Each sputter source gets its current through its own two cooling-water tubes. Two like pieces grip the tubes from either side and connect them to a plug; you are designing that piece. Four go into a machine, 48 a year.

The tubes are stainless, upright, 8 mm outside with a 1 mm wall, and 38 mm apart between centres. Heights count down from the chamber floor's underside. The plug's 4 mm spring pin arrives at 45 mm, midway between the tubes and square to their plane. Its tip stops 1.5 mm short of that plane, and its insulating sleeve ends 13.5 mm from it. Hose fittings start on the tubes at 65 mm.

An earthed can of 78 mm bore surrounds all this, centred between the tubes. The joint carries 4 A at up to 800 V, in room air. It must come apart for service.

One shape has to serve on both sides of the tubes. Each half therefore has an M4 clearance hole 9 mm to one side of the middle and an M4 thread 9 mm to the other. Turned to face each other, the halves take two screws, one from each side.

The half is a copper block, 56 x 16 x 10 mm, sawn from bar. Copper conducts well and is soft enough to bed onto the tubes. The seats are milled 3.5 mm deep to the tubes' 4 mm radius. That leaves 1 mm between the halves, so the screws squeeze the tubes and not block against block.

The 10 mm thickness gives the thread 2.5 diameters and lets the pin enter 9 mm into its hole. Current doesn't set the size: 4 A through 16 x 6.5 mm is 0.04 A/mm². The corners lie 30 mm from the can's axis, leaving 9 mm of air to earth.

CAD program (CadQuery, mm):

```python
"""Feed clamp. Two like halves squeeze both feed tubes; the plug's pin enters the middle.

The origin is the middle of the half's inner face, 45 below the chamber floor's underside and 0.5 from the tubes' plane.
The upright tubes run along y, and z points away from them.
"""

import cadquery as cq

BOTH = (-1, 1)
CLEARANCE = {3: 3.4, 4: 4.5, 4.2: 4.8, 5: 5.5, 6: 6.6, 8: 9, 10: 11, 20: 21}
FEED_TUBE = (6, 8)
FEED_TUBE_OFF = 19
FEED_CLAMP = (56, 16, 10)
FEED_CLAMP_GAP = 1
FEED_CLAMP_SCREWS = 18
POWER_PIN = 4

w, h, t = FEED_CLAMP
tubes = (
    cq.Workplane("XZ", origin=(0, 0, -FEED_CLAMP_GAP / 2))
    .pushPoints([(s * FEED_TUBE_OFF, 0) for s in BOTH])
    .circle(FEED_TUBE[1] / 2)
    .extrude(h, both=True)
)
half = cq.Workplane("XY").box(w, h, t, centered=(True, True, False)).cut(tubes)
for d, x in ((CLEARANCE[4], FEED_CLAMP_SCREWS / 2), (4, -FEED_CLAMP_SCREWS / 2), (POWER_PIN + 0.1, 0)):
    half = half.faces(">Z").workplane(origin=(0, 0, t)).pushPoints([(x, 0)]).hole(d)

result = half
```
